Flip cover for a bottle's lid. Datum: centre of the lid's lower edge; front is −y.

- Pin 2.5 mm along x at y 31.5, z 32.5, in two lugs from x 5.2 to 10 each side, with bushes to 10.55. Their stop faces lie at 172° (from the front over the top), out to radius 6.2; the cover opens 142°.
- Spring leg of 0.5 mm wire beside the right lug; when shut, it leaves its coil (5.1 mm mean diameter) at 65° and runs forward, 25° down.
- Rests on a 62.5 mm deck, z 24.4 on the axis, sloping 5° down to the front.
- Soft spout: tip y −8, z 52.6, outlet 5.6 mm, to be shut. Vent plug, barbed 4.6 mm stem, shoulder at y 12.2, z 30.9.
- Latch hook: underside z 21.3, tip y −33, 8.6 wide, in a pocket 15 wide with its floor at y −30.3.
- Bail round y −33, z 14.5: inner reach 13, must click shut.
- 15 N at the open edge; 60 °C; 300,000 a year.

I mould it in PP with 2 mm walls. The roof is part of a sphere of 27 mm radius over the spout's tip, and the rim follows the sloping deck.

Two ears straddle the lugs. A sill between them has a face at 30°, which meets the lugs' stops after 142°. A slotted rib takes the spring's leg.

Under the roof, a cored cone enters the spout's outlet and folds its lip in. It leans along the cover's arc, so it goes in centrally. A cored post holds the vent plug's stem. Coring keeps the post's wall near 2 mm. Behind the cone's upright core, though, the root is still over 4 mm thick, twice the roof, and can sink; the gate belongs above it, so that it packs to the last.

At the front a catch, 4.2 mm wide, reaches 1.1 mm under the hook. Its top is at z 21, so it passes the hook by 0.3 mm before it snaps. Two guides beside it have sloped tips that centre the cover in the pocket.

A hood over the latch carries a land 12.75 mm from the bail's axis, behind a crest at 13.15 mm, 0.15 mm more than the bail's reach; the seals' lift adds to that and gives most of the click.

The part in FreeCAD (millimetres):

```python
"""Cover. As it lies when shut."""

from math import cos, radians, sin, tan
import FreeCAD as App
import Part
from FreeCAD import Vector

WALL = 2
DRAFT = 1
PLAY = 0.25
TIGHT = 0.08
DECK_Z = 24.4
SLOPE = 5
DECK = App.Placement(Vector(0, 0, DECK_Z), App.Rotation(Vector(1, 0, 0), SLOPE))
TIP_Y = -8
TIP_Z = 52.6
OUTLET_R = 2.8
TIP = App.Placement(Vector(0, TIP_Y, TIP_Z), DECK.Rotation)
VENT_Y = 12.2
POST_R = 4
POST_Z = 30.9
STEM_R = 2.3
STOPPER = (4.3, 1.9), (3.2, OUTLET_R), (-2.5, 5.1)  # the cover's angle, and its cone's radius in the outlet: the spout stays shut to 3.2 degrees
HINGE = Vector(0, 31.5, 32.5)
KNUCKLE_R = 4.1
SILL_Z = 29.7
HINGE_PIN_D = 2.5
LUG_OUT = 10
EAR_IN = 10.8
EAR_OUT = 14.4
COVER_R, COVER_TAPER, LIP, LIP_H = 29.8, 4, 0.7, 1.5
DOME_R, DOME_Y, DOME_Z, DOME_FLANK = 27, -7.5, 55.5, 41
STOP_ANGLE = 30
STOP_R = 6.2
WIRE = 0.5
COIL_R = 2.55
ARM_ANGLE = 65
PIVOT = Vector(0, -33, 14.5)
HOUSING_W, HOUSING_H, HOUSING_CORNER, FACE_Y = 19, 23.8, 8.2, -37
POCKET_W, POCKET_H, POCKET_CORNER, POCKET_Y = 15, 20.8, 6.4, -30.3
CATCH_Z, CATCH_Y, CATCH_W, ENGAGE, GUIDE_X, GUIDE_T, LEAD_IN = 21, -34.1, 4.2, 1.1, 5.7, 1.6, 1
STEM_Y = CATCH_Y + ENGAGE + 0.2
BAIL_REACH = 13
CLICK = 0.15
CLICK_ANGLE = 82


def polar(r, angle):
    """A point in a side view; the angle rises from the front over the top."""
    return Vector(-r * cos(radians(angle)), r * sin(radians(angle)), 0)


def side(points, start, end, through=Vector(0, 0, 0)):
    """A side profile, extruded from x = start to x = end."""
    outline = [through + Vector(start, p[0], p[1]) for p in points]
    return Part.Face(Part.makePolygon(outline + outline[:1])).extrude(Vector(end - start, 0, 0))


def front(points, start, end):
    """A profile that faces the user, extruded from y = start to y = end."""
    outline = [Vector(x, start, z) for x, z in points]
    return Part.Face(Part.makePolygon(outline + outline[:1])).extrude(Vector(0, end - start, 0))


def oval(width, height, corner, y):
    """A rounded rectangle that faces the user, level with the button pin."""
    corners = []
    for turn, i, k in ((0, 1, 1), (90, -1, 1), (180, -1, -1), (270, 1, -1)):
        centre = Vector(i * (width / 2 - corner), y, PIVOT.z + k * (height / 2 - corner))
        corners.append([
            centre + Vector(corner * cos(radians(a)), 0, corner * sin(radians(a)))
            for a in (turn, turn + 45, turn + 90)
        ])
    edges = []
    for points, following in zip(corners, corners[1:] + corners[:1]):
        edges += [Part.Arc(*points).toShape(), Part.makeLine(points[2], following[0])]
    return Part.Wire(edges)


def arch(inset=0):
    """The oval round the button: the collar's housing below the deck, the cover's hood above."""
    outline = oval(HOUSING_W - 2 * inset, HOUSING_H - 2 * inset, HOUSING_CORNER - inset, FACE_Y)
    solid = Part.Face(outline).extrude(Vector(0, 10, 0))
    face = min(solid.Faces, key=lambda f: f.CenterOfMass.y)
    return solid.makeFillet(0.5, face.Edges)


def pocket():
    inset = (POCKET_Y - FACE_Y) * tan(radians(DRAFT / 2))
    mouth = oval(POCKET_W, POCKET_H, POCKET_CORNER, FACE_Y)
    floor = oval(POCKET_W - 2 * inset, POCKET_H - 2 * inset, POCKET_CORNER - inset, POCKET_Y)
    return Part.makeLoft([mouth, floor], True, True)


def dome(inset):
    """The cover's bowl. Its roof is a sphere over the spout's tip, and runs out in a cone."""
    centre = Vector(0, DOME_Y, DOME_Z - DOME_R)
    r, flank = DOME_R - inset, radians(DOME_FLANK)
    lean = tan(radians(COVER_TAPER))
    cone = Part.makeCone(COVER_R - inset + DECK_Z * lean, COVER_R - inset - (60 - DECK_Z) * lean, 60)
    # the seam goes to the back, into the gap between the ears
    cone.rotate(Vector(0, 0, 0), Vector(0, 0, 1), 90)
    top = centre + Vector(0, 0, r)
    middle = centre + Vector(r * sin(flank / 2), 0, r * cos(flank / 2))
    end = centre + Vector(r * sin(flank), 0, r * cos(flank))
    rim = end + Vector(40 * cos(flank), 0, -40 * sin(flank))
    profile = Part.Wire([
        Part.Arc(top, middle, end).toShape(),
        *Part.makePolygon([end, rim, Vector(0, DOME_Y, rim.z), top]).Edges,
    ])
    bowl = Part.Face(profile).revolve(centre, Vector(0, 0, 1), 360).common(cone)
    edges = [e for e in bowl.Edges if not e.Degenerated and isinstance(e.Curve, Part.BSplineCurve)]
    return bowl.makeFillet(2.8 - inset, edges)


def between_faces(half):
    """The room between two drafted faces of the cover's ears, half from the middle at the hinge."""
    lean = 10 * tan(radians(DRAFT))
    low, high = HINGE.z - 10, HINGE.z + 10
    return front(
        [(-half - lean, low), (half + lean, low), (half - lean, high), (-half + lean, high)], 0, 40
    )


def ribs(root, places, thickness, profile):
    """Drafted ribs that hang from the root point's level, cut to a side profile."""
    half = thickness / 2
    tip = half - 9 * tan(radians(DRAFT))
    bars = [
        front(
            [(x - half, root.z), (x + half, root.z), (x + tip, root.z - 9), (x - tip, root.z - 9)],
            root.y - 12,
            root.y + 12,
        )
        for x in places
    ]
    return Part.makeCompound(bars).common(profile)


lip = Part.makeCone(COVER_R + LIP, COVER_R + LIP - LIP_H * tan(radians(SLOPE + DRAFT)), LIP_H)
lip.rotate(Vector(0, 0, 0), Vector(0, 0, 1), 90)
lip.Placement = DECK * lip.Placement
cover = dome(0).fuse(lip).fuse(arch()).cut(pocket())

# Hinge ears
eye_start, eye_end = polar(KNUCKLE_R, 78), polar(KNUCKLE_R, 250)
points = [
    HINGE + Vector(EAR_IN - 5, p.x, p.y)
    for p in (
        eye_start,
        polar(KNUCKLE_R, 164),
        eye_end,
        eye_end + polar(10, 250 + 90),
        eye_start - polar(7.3, 78 + 90),
    )
]
outline = Part.Wire([
    Part.Arc(*points[:3]).toShape(),
    *Part.makePolygon(points[2:] + points[:1]).Edges,
])
ear = (
    Part.Face(outline)
    .extrude(Vector(10, 0, 0))
    .common(between_faces(EAR_OUT))
    .cut(between_faces(EAR_IN))
)
outer = max(ear.Faces, key=lambda f: f.CenterOfMass.x)
ear = ear.makeFillet(0.5, outer.Edges)
cover = cover.fuse(ear).fuse(ear.mirror(Vector(0, 0, 0), Vector(1, 0, 0)))
above = Part.makeBox(100, 100, 60, Vector(-50, -50, 0))
above.Placement = DECK * above.Placement
cover = cover.cut(dome(WALL)).common(above)

# Sill between the ears; its top lands on the lugs' shoulders
back, low, heel = -KNUCKLE_R - PLAY, SILL_Z - HINGE.z, polar(STOP_R + 0.8, STOP_ANGLE)
gap = side(
    [(-9, -8), (5, -8), (5, 5), (back - 1, 5), (back - 1, low), (-9, low)], -20, 20, HINGE
).common(between_faces(EAR_IN))
sill = side(
    [
        (back - 0.1, low),
        (back, -back * tan(radians(STOP_ANGLE))),
        (heel.x, heel.y),
        (heel.x - WALL, heel.y),
        (back - WALL - 0.1, 1),
        (back - WALL, low),
    ],
    -EAR_IN - 0.5,
    EAR_IN + 0.5,
    HINGE,
)
pin_hole = Part.makeCylinder(
    (HINGE_PIN_D + PLAY) / 2, 2 * (EAR_OUT + 1), HINGE - Vector(EAR_OUT + 1, 0, 0), Vector(1, 0, 0)
)
cover = cover.cut(gap).fuse(sill).cut(pin_hole)

# Slotted seat for the spring's moving leg
seat = side(
    [(back - 1, low), (back - 1, 1), (-10, 3.2), (-9.5, low + 0.8), (-8.7, low)], -20, 20, HINGE
)
cover = cover.fuse(ribs(HINGE + Vector(0, 0, KNUCKLE_R), [LUG_OUT], 2.8, seat))
leg, along, inward = polar(COIL_R + WIRE / 2, ARM_ANGLE), polar(10, ARM_ANGLE - 90), polar(-4, ARM_ANGLE)
slot = side(
    [leg, leg + along, leg + along + inward, leg + inward],
    EAR_IN - 2 * WIRE,
    EAR_IN - 2 * WIRE + WALL,
    HINGE,
).common(between_faces(EAR_IN))
cover = cover.cut(slot)

# Catch with its lead-in, between two guides that find the button's pocket
rear, tail, top = POCKET_Y - PLAY, CATCH_Z - 2.7, CATCH_Z + 4.3
root = [(rear - 0.1, tail), (rear, CATCH_Z + 0.8), (rear + 1.5, CATCH_Z + 1.3), (rear + 1.5, top)]
catch = side(
    [
        *root,
        (STEM_Y, top),
        (STEM_Y, CATCH_Z),
        (CATCH_Y, CATCH_Z),
        (CATCH_Y, CATCH_Z - 0.5),
        (STEM_Y + 0.4, tail),
    ],
    -20,
    20,
)
cover = cover.fuse(ribs(Vector(0, rear, top), [0], CATCH_W, catch))
guide = side(
    [*root, (CATCH_Y - 0.1, top), (CATCH_Y, tail + 1.7), (STEM_Y + 0.4, tail)], -20, 20
)
# their outer tips slope, to centre the cover
tips = GUIDE_X + GUIDE_T / 2 - LEAD_IN
wedge = front(
    [(-tips, tail), (tips, tail), (tips + 5, tail + 9), (-tips - 5, tail + 9)], -40, 0
)
cover = cover.fuse(
    ribs(Vector(0, rear, top), (-GUIDE_X, GUIDE_X), GUIDE_T, guide).common(arch(0.5)).common(wedge)
)

# Land under the locked bail, behind a crest that stands CLICK in the bail's way, and 0.3 mm more once the seals lift the cover
land = BAIL_REACH - PLAY
crest = polar(BAIL_REACH + CLICK, CLICK_ANGLE)
cover = cover.fuse(
    side(
        [
            (4, land - 1.1),
            (4, land + 0.2),
            (-0.9, land),
            (crest.x, crest.y),
            (-3.5, land - 0.8),
            (-3.5, land - 1.1),
        ],
        -WALL / 2,
        WALL / 2,
        PIVOT,
    )
)

# Cored cone that folds the spout's lip in; it leans along the cover's arc, so as to enter the outlet centrally
rings = []
for angle, r in STOPPER:
    ring = Part.Wire(Part.makeCircle(r))
    ring.Placement = TIP
    ring.rotate(HINGE, Vector(1, 0, 0), angle)
    rings.append(ring)
core = Part.makeCone(1.3, 1, 8, rings[0].CenterOfMass - Vector(0, 0, 1))
stopper = Part.makeLoft(rings, True, True).cut(core)
cover = cover.fuse(stopper.common(dome(WALL - 0.5)))

# Cored post for the vent plug
foot = Vector(0, VENT_Y, POST_Z)
flare = 22 * tan(radians(DRAFT / 2))
bore = Part.makeCone(STEM_R - TIGHT, STEM_R - TIGHT - flare, 22, foot)
post = Part.makeCone(POST_R, POST_R + flare, 22, foot).cut(bore)
cover = cover.fuse(post.common(dome(WALL - 0.5)))

result = cover.removeSplitter()
Part.show(result)
```
